Design the closure for the top of a drone's dry hull. It must hold 29 kPa of water from outside and 50 kPa of air from inside, and students will open it for every battery change.

It lies on a collar, Ø125, with six lugs 9 mm wide, each with an M3 thread at radius 65.5, 60° apart. A soft gasket, 109.5 to 116.5 mm in diameter, stands 1 mm proud of the collar's face and must stay squeezed between the screws too. A flooded cover goes on top and presses on the rim at radius 61.4 to 62.5. The six M3 screws come down through the cover and reach 6 mm below its underside. Leads inside the hull rise to 1.5 mm below the collar's face.

Fresh water, sun, wet hands. Five a year.

Stiffness decides this part, because a plate that bows lets go of the gasket between its screws. At 50 kPa the air pushes with about 530 N over the gasket's outer diameter, or 89 N a screw.

A 1.5 mm sheet of 6061-T6 sees about 90 MPa in the middle, a third of its yield. Under 29 kPa it dips about 0.7 mm, short of the leads. Polycarbonate is some thirty times less stiff and would have to be nearly 5 mm thick. That would leave the screws little more than 1 mm of thread; here they keep 4.5 mm.

The outline repeats the collar's circle and lugs, with 3 mm fillets at the lugs' roots and 3.4 mm holes. It is a plain laser-cut blank, with no bends or machining. Tumbling takes off the burrs that would cut gasket and fingers, and black anodising protects it in water.

CAD program (CadQuery, mm):

```python
"""Hatch plate. It closes the dry hull at the waterline."""

import math
import cadquery as cq

HATCH_D, LUG_R, LUG_D, LUGS, LUG_FILLET = 125, 65.5, 9, 6, 3
PLATE_T = 1.5


def hatch_outline(thickness):
    """The hatch's rim with its six lugs."""
    lugs = (
        cq.Workplane("XY")
        .polarArray(LUG_R - 4, 0, 360, LUGS)
        .slot2D(8 + LUG_D, LUG_D)
        .extrude(thickness)
    )
    return (
        cq.Workplane("XY")
        .circle(HATCH_D / 2)
        .extrude(thickness)
        .union(lugs)
        .edges("|Z")
        .filter(lambda e: abs(math.hypot(e.Center().x, e.Center().y) - HATCH_D / 2) < 0.01)
        .fillet(LUG_FILLET)
    )


holes = (
    cq.Workplane("XY")
    .polarArray(LUG_R, 0, 360, LUGS)
    .circle(1.7)
    .extrude(PLATE_T)
)
plate = hatch_outline(PLATE_T).cut(holes)

result = plate
```
